- Carries the two rear motors of a 63 g flying toy car and keeps walls off their propellers.
- Datum: midway between the level tops of two frame posts at x ±6 mm, each with a pilot hole for a 1.4 mm screw. Between them stand a 1.8 mm peg, 2 mm high, and a saddle 11 mm long that is 0.3 mm high at the screws and rises 7° rearward.
- Motor front faces: centred at x ±38.75, 0.7 mm forward and 6.3 mm up; axes lean 7° forward.
- Along each axis, below that face: a holder 8.9 mm across down to 10.7 mm, with two barbs 1.6 mm wide that catch at 9.35 mm; a 7 mm motor that ends at 16.7 mm and must be stopped there. Its plug, 4.25 × 3 mm, passes out below.
- Propellers: 41 mm across; their blades pass 1.8 mm above the face.
- The body is hollowed to a radius of 24 mm round each rotor.
- Two 0.8 mm leads a motor run inward, then turn forward at x ±9.5 mm to their socket on the circuit board.
- Thrust 0.25 N a rotor; falls of 1 m.
- 50,000 a year.

Both rotors must lean alike, so I make both guards and the bridge between them as one moulding, seated on the saddle. Polypropylene bends in a fall. The tool opens along the rotor axes, and the pods' slots are open below, so no slides are needed.

Each ring is 46 mm across, 8.5 mm tall and 0.9 mm thick, and its rim stands 2.5 mm outside the blade tips. Two cranked struts and a lead channel 2 mm wide hold the pod. The pod grips the holder in an 8.81 mm bore; the tops of its air slots catch the barbs, and a ledge with a 5.4 mm bore stops the motor yet passes the plug.

The bridge is 12 mm wide and 1 mm thick, with two spars 4 mm tall. Thrust bends it with 0.25 × 33 = 8 N mm, under 1 MPa, so falls and handling govern it. Level pads round the screws let their heads sit flat on the leaning bridge.

The part in FreeCAD (millimetres):

```python
"""Rear guard.

The origin is midway between the rotor axes in the plane of the rims, 1 mm forward of the brief's datum and 8.75 mm above it.
z runs up the rotor axes, so the part is drawn without its lean of 7 degrees; -y is forward and +x is left.
REAR_RIM, BRIDGE_SEAT and BRIDGE_TOP are heights above the floor that the car stands on.
"""

import math
import FreeCAD as App
import Part
from FreeCAD import Vector

WALL = 1.0
DRAFT = 1.0
GRIP, GRIP_L = 0.09, 2.4  # press fits of the motor can and its holder: a parallel band, and draft beyond it
CLEAR_D = 1.7
LEAD_IN = 0.3
PEG_HOLE = 2.0
REAR_X = 38.75
ROTOR_Y = 36
REAR_RIM = 33
REAR_LEAN = 7
RING_D, RING_H, RING_WALL = 46, 8.5, 0.9
STRUT_ANGLE, STRUT_T, STRUT_DROP, STRUT_KNEE, STRUT_H = 60, 1.2, 2.9, 13.5, 3.1
ARM_W, CHANNEL_W, PINCH_W, PINCH_AT = 3.8, 1.9, 1.4, (11, 18)  # the inner strut carries the leads and pinches them twice
HOLDER_D = 8.9
HOLDER_TOP = -1.5
POD_D, POD_FOOT_D, POD_TOP, POD_FOOT = 10.5, 9.5, -6.5, -22.7
POD_SLOT, POD_SLOT_TOP, POD_SILL, POD_SILL_R = 2.1, -11.6, 0.8, 4.1
LEAD_SLOT, LEDGE_D = 2.6, 5.4  # the motor stands on the ledge; its plug drops through the ledge's bore, and its leads swing into the slot
HOLDER_FOOT = -13.2
BRIDGE_W = 12
BRIDGE_SCREW_X = 6
BRIDGE_SEAT = 24.25
BRIDGE_TOP = 25.85
BRIDGE_PAD_D = 4.2
GUIDE_Y, GUIDE_H = -4.8, 2.2  # pins under the bridge pinch the rear leads where they turn toward the board
MOTOR_D = 7
MOTOR_L = 16
MOTOR_CAP = 0.7
MOTOR_FACE = HOLDER_TOP - WALL
MOTOR_END = MOTOR_FACE - MOTOR_L - MOTOR_CAP
SPAR_Y, SPAR_H = 3.3, 4  # two spars run from ring to ring on the bridge
TOWER_BORE = 3.3
MOTOR_SOCKETS = [(-5.2, -19.5, 180), (5.2, -19.5, 180), (-9.5, 11.5, 0), (9.5, 11.5, 0)]  # the leads' sockets on the circuit board: x, y, turn; the last one's x places the pins under the bridge


def tan(angle):
    return math.tan(math.radians(angle))


def rounded(corners, across=Vector(1, 0, 0)):
    """An upright polygon of corners (u, z) or (u, z, radius), with u along across."""
    points = [across * c[0] + Vector(0, 0, c[1]) for c in corners]
    bends = []
    for i, point in enumerate(points):
        radius = corners[i][2] if len(corners[i]) > 2 else 0
        if radius:
            back = (points[i - 1] - point).normalize()
            ahead = (points[(i + 1) % len(points)] - point).normalize()
            half = back.getAngle(ahead) / 2
            start = point + back * (radius / math.tan(half))
            middle = point + (back + ahead).normalize() * (radius / math.sin(half) - radius)
            end = point + ahead * (radius / math.tan(half))
            bends.append((start, middle, end))
        else:
            bends.append((point,))
    edges = []
    for i, bend in enumerate(bends):
        edges.append(Part.LineSegment(bends[i - 1][-1], bend[0]).toShape())
        if len(bend) == 3:
            edges.append(Part.Arc(*bend).toShape())
    return Part.Face(Part.Wire(edges))


def turned(profile):
    """A profile of (radius, z) or (radius, z, rounding), revolved about z."""
    return rounded(profile).revolve(Vector(0, 0, 0), Vector(0, 0, 1), 360)


def post(d, root, tip, draft=DRAFT):
    """A round post, d across at its tip, that thickens toward its root."""
    return turned([(0, root), (d / 2 + abs(tip - root) * tan(draft), root), (d / 2, tip), (0, tip)])


def block(width, length, root, tip, draft=DRAFT):
    """A rib or pocket, width by length at its tip, that widens toward its root."""
    outlines = []
    for z, more in ((root, abs(tip - root) * tan(draft)), (tip, 0)):
        x, y = width / 2 + more, length / 2 + more
        outlines.append(Part.makePolygon([Vector(-x, -y, z), Vector(x, -y, z), Vector(x, y, z), Vector(-x, y, z), Vector(-x, -y, z)]))
    return Part.makeLoft(outlines, True, True)


def web(profile, thickness, parting):
    """A thin wall in the XZ plane, thickest at the parting height and drafted both ways from it."""
    xs, reach = [p[0] for p in profile], max(abs(p[1] - parting) for p in profile) + 1
    half, thin = thickness / 2, thickness / 2 - reach * tan(0.6)
    section = [(half, parting), (thin, parting + reach), (-thin, parting + reach), (-half, parting), (-thin, parting - reach), (thin, parting - reach)]
    wall = rounded(profile).translated(Vector(0, -thickness, 0)).extrude(Vector(0, 2 * thickness, 0))
    drafted = rounded(section, Vector(0, 1, 0)).translated(Vector(min(xs) - 1, 0, 0)).extrude(Vector(max(xs) - min(xs) + 2, 0, 0))
    return wall.common(drafted)


def rear_place():
    """The rear guard's own frame: its rims' plane, leaning forward."""
    return App.Placement(Vector(0, ROTOR_Y, REAR_RIM), App.Rotation(Vector(1, 0, 0), REAR_LEAN))


def guard(arm_end):
    """A ring with its motor pod, two cranked struts and the channel that runs toward the body, at -x. Its rim is z = 0."""
    outer, slope, low = RING_D / 2, RING_H * tan(0.7), -RING_H - STRUT_DROP
    inner, hub = outer - RING_WALL, HOLDER_D / 2 - 0.35
    strut = [(hub, low), (STRUT_KNEE, low, 3), (inner + 0.3, -RING_H), (inner + 0.3, STRUT_H - RING_H), (STRUT_KNEE, low + STRUT_H + 0.2, 3), (hub, low + STRUT_H + 0.2)]
    side = (ARM_W - CHANNEL_W) / 2
    ring = turned([(inner - slope, -RING_H), (outer + slope, -RING_H), (outer, 0, 0.3), (inner, 0, 0.3)])
    parts = []
    for angle in (STRUT_ANGLE, -STRUT_ANGLE):
        parts.append(web(strut, STRUT_T, -RING_H).rotated(Vector(0, 0, 0), Vector(0, 0, 1), angle))
    arm_x = -(arm_end + hub) / 2
    parts.append(block(arm_end - hub, ARM_W, -RING_H, WALL - RING_H, draft=0).translated(Vector(arm_x, 0, 0)))
    for s in (1, -1):
        parts.append(block(arm_end - hub - 0.1, side - 0.1, -RING_H, low, draft=0.6).translated(Vector(arm_x, s * (CHANNEL_W + side) / 2, 0)))
    for x in PINCH_AT:
        for s in (-1, 1):
            parts.append(post(side - 0.1, -RING_H, low).translated(Vector(-x, s * (PINCH_W + side - 0.1) / 2, 0)))
    parts.append(turned([(0, POD_FOOT), (POD_FOOT_D / 2, POD_FOOT, 0.5), (POD_D / 2, -RING_H), (POD_D / 2 - 0.05, POD_TOP), (0, POD_TOP)]))
    ring = ring.multiFuse(parts).removeSplitter()
    return ring.cut(pod_bore()).cut(pod_slots()).removeSplitter()


def pod_slots():
    """The outer parts of a pod's two air slots, whose tops catch the holder's barbs, and the slot for the leads. All are open below."""
    air = block(POD_SLOT - 0.2, 2 * WALL, POD_FOOT - 1, POD_SLOT_TOP, draft=0.6)
    leads = block(POD_D - LEDGE_D + 1.6, LEAD_SLOT - 0.2, POD_FOOT - 1, POD_SLOT_TOP, draft=0.6)
    return leads.translated(Vector(-POD_D / 2, 0, 0)).multiFuse([
        air.translated(Vector(0, -POD_SILL_R - WALL, 0)),
        air.translated(Vector(0, POD_SILL_R + WALL, 0)),
    ])


def pod_bore():
    """A pod's inside: the holder's seat, room for the can, the ledge and its bore, and the inner parts of the air slots, each over a sill."""
    seat, can, ledge, floor = (HOLDER_D - GRIP) / 2, MOTOR_D / 2, LEDGE_D / 2, HOLDER_FOOT - 0.2
    bore = turned([(0, POD_TOP), (seat + LEAD_IN, POD_TOP), (seat + 0.06, POD_TOP - 0.7), (seat, POD_SLOT_TOP + GRIP_L - 0.2), (seat, POD_SLOT_TOP),
                   (seat - 0.03, floor), (can + 0.2 + LEAD_IN, floor), (can + 0.2, floor - LEAD_IN), (can + 0.1, MOTOR_END),
                   (ledge + 0.2, MOTOR_END), (ledge, MOTOR_END - 0.2), (ledge - 0.04, POD_FOOT), (0, POD_FOOT)])
    for side, sill in ((-1, POD_FOOT + POD_SILL), (1, MOTOR_END + MOTOR_CAP)):
        bore = bore.fuse(block(POD_SLOT - 0.1, POD_SILL_R, floor, sill, draft=0.6).translated(Vector(0, side * POD_SILL_R / 2, 0)))
    return bore.removeSplitter()


def spar_length(rotor_x):
    """From the middle of one ring's wall to the middle of the other's."""
    return 2 * (rotor_x - math.sqrt((RING_D / 2 - RING_WALL / 2) ** 2 - SPAR_Y ** 2))


def level_pad(d, low, high):
    """A disc on the leaning bridge round its left screw, with faces that are level at those heights."""
    level = rear_place().inverse()
    pad = Part.makeCylinder(d / 2, 6, Vector(BRIDGE_SCREW_X, 0, -RING_H - 2))
    slab = Part.makeBox(100, 100, high - low, Vector(-50, 0, low))
    return pad.common(slab.transformed(level.toMatrix()))


def mirrored(shapes):
    """The solids' twins on the other side of the YZ plane."""
    return Part.makeCompound(shapes).mirror(Vector(0, 0, 0), Vector(1, 0, 0)).Solids


spot_face = level_pad(TOWER_BORE, BRIDGE_SEAT + WALL, BRIDGE_TOP + WALL)

left = [guard(REAR_X - 2 * BRIDGE_SCREW_X - 1).translated(Vector(REAR_X, 0, 0))]
for s in (-1, 1):
    left.append(post(WALL, -RING_H, -RING_H - GUIDE_H).translated(Vector(MOTOR_SOCKETS[3][0] + s * (PINCH_W + WALL) / 2, GUIDE_Y, 0)))
left.append(level_pad(BRIDGE_PAD_D, BRIDGE_SEAT, BRIDGE_SEAT + WALL))

bridge_l = 2 * (REAR_X - RING_D / 2 + 3)
bridge = Part.makeBox(bridge_l, BRIDGE_W, WALL, Vector(-bridge_l / 2, -BRIDGE_W / 2, -RING_H))
for x in (REAR_X, -REAR_X):
    bridge = bridge.cut(Part.makeCylinder(RING_D / 2 - RING_WALL / 2, WALL + 2, Vector(x, 0, -RING_H - 1)))

spar = block(spar_length(REAR_X), WALL, WALL - RING_H, WALL - RING_H + SPAR_H)
spars = [spar.translated(Vector(0, y, 0)) for y in (SPAR_Y, -SPAR_Y)]

guards = bridge.multiFuse(left + mirrored(left) + spars).removeSplitter()
for spot in [spot_face] + mirrored([spot_face]):
    guards = guards.cut(spot)
for x in (BRIDGE_SCREW_X, -BRIDGE_SCREW_X):
    guards = guards.cut(Part.makeCylinder(CLEAR_D / 2 + 0.05, 6, Vector(x, -0.1, -RING_H - 3)))
guards = guards.cut(Part.makeCylinder(PEG_HOLE / 2 + 0.05, 6, Vector(0, -0.1, -RING_H - 3)))

result = guards.removeSplitter()
Part.show(result)
```
